Design the dry grip for the end of a sticky sealing film, so that a gloved finger and thumb can pinch the film there without touching adhesive. The film is 77 mm wide and coated to its edges. Measured from its end edge, a tear line crosses at 12.5 mm; the grip must start at the end edge, be at least 8 mm wide and stop at least 2 mm short of that line, so that it leaves with the torn-off end. A 0.075 mm release liner covers the adhesive from the grip's inner edge onwards and is peeled away first, while the grip stays put. The user then holds the film taut with up to 5 N. Each film has two, so four million are needed a year, and they should add next to nothing to its cost.

The cheapest grip is one that is already on the film. The release liner can run right to the end edge, and a knife slit through it alone leaves its outer lane behind as the strip. So the material is the liner's own 0.075 mm polyester, white and release-coated, and no separate piece has to be placed.

It is a plain rectangle, 9.5 × 77 mm. The width gives more than the 8 mm needed to pinch and stops 3 mm short of the tear line. The full 77 mm length covers the adhesive to both side edges and lets the die cut straight across.

Tack alone holds it. The slit separates it from the liner, so peeling the liner doesn't pull on it. In use the fingers press it against the film, and 5 N on the 9.5 × 15 mm under one finger is a shear of only 0.035 MPa.

The model, in FreeCAD:

```python
"""Tab strip."""

import FreeCAD as App
import Part
from FreeCAD import Vector

WIDTH = 77
LINER = 0.075  # white polyester, release coat underneath
TAB = 9.5  # dry grip at each end

strip = Part.makeBox(TAB, WIDTH, LINER, Vector(-TAB / 2, -WIDTH / 2, 0))

result = strip
Part.show(result)
```
